Customers plug their gripper's wires and air into the back of the robot's elbow. Design the panel that holds those fittings and closes the opening behind them.

The datum is the opening's centre. The opening is 40 mm wide and 56 mm high, in a flat milled aluminium pad that extends at least 27 mm to each side and 43 mm up and down. The panel holds one round socket with an M20 thread and a 23 mm hexagon, and two air unions with M12 threads and 14 mm hexagons. All three are clamped by nuts from behind, and their wires and hoses come through the opening. A spanner has to fit on each.

The loads are a hand pushing plugs in and pulling hoses out. The place is dusty and oily. Make 300 a year.

A flat panel with round holes is a plain laser job, so this is 4 mm DC01 sheet, tumbled to take off the burrs, then painted. At 48 × 84 mm it overlaps the opening by 4 mm at the sides and 14 mm above and below. The four M4 screws go into those deeper laps, on a 36 × 72 mm pattern, clear of the opening.

The socket is the largest fitting and sits alone, 11 mm below the centre, in a Ø20.2 hole. The air unions sit side by side 17 mm above the centre, in Ø12.2 holes 20 mm apart. Their hexagons measure 16.2 mm over the corners, so nearly 4 mm stays free between them. All the nuts lie within the opening.

The part in CadQuery (millimetres):

```python
"""Outlet plate. The opening's centre lies at x = 3, y = 124, not at the origin; y points up."""

import cadquery as cq

CLEAR = {3: 3.4, 4: 4.5, 5: 5.5, 6: 6.6, 8: 9, 10: 11, 12: 13.5}
PANEL_T = 4
OUTLET_AT, OUTLET_SCREWS = (3, 124), (36, 72)  # the small plate on the elbow's back
OUTLET_USER_AT = (3, 113)
OUTLET_AIR_AT = [(-7, 141), (13, 141)]


result = (
    cq.Workplane("XY")
    .center(*OUTLET_AT)
    .rect(48, 84)
    .extrude(PANEL_T)
    .edges("|Z")
    .fillet(4)
)

screws = (
    cq.Workplane("XY")
    .center(*OUTLET_AT)
    .rarray(*OUTLET_SCREWS, 2, 2)
    .circle(CLEAR[4] / 2)
    .extrude(PANEL_T)
)
user = cq.Workplane("XY").pushPoints([OUTLET_USER_AT]).circle(20.2 / 2).extrude(PANEL_T)
air = cq.Workplane("XY").pushPoints(OUTLET_AIR_AT).circle(12.2 / 2).extrude(PANEL_T)

result = result.cut(screws).cut(user).cut(air)
```
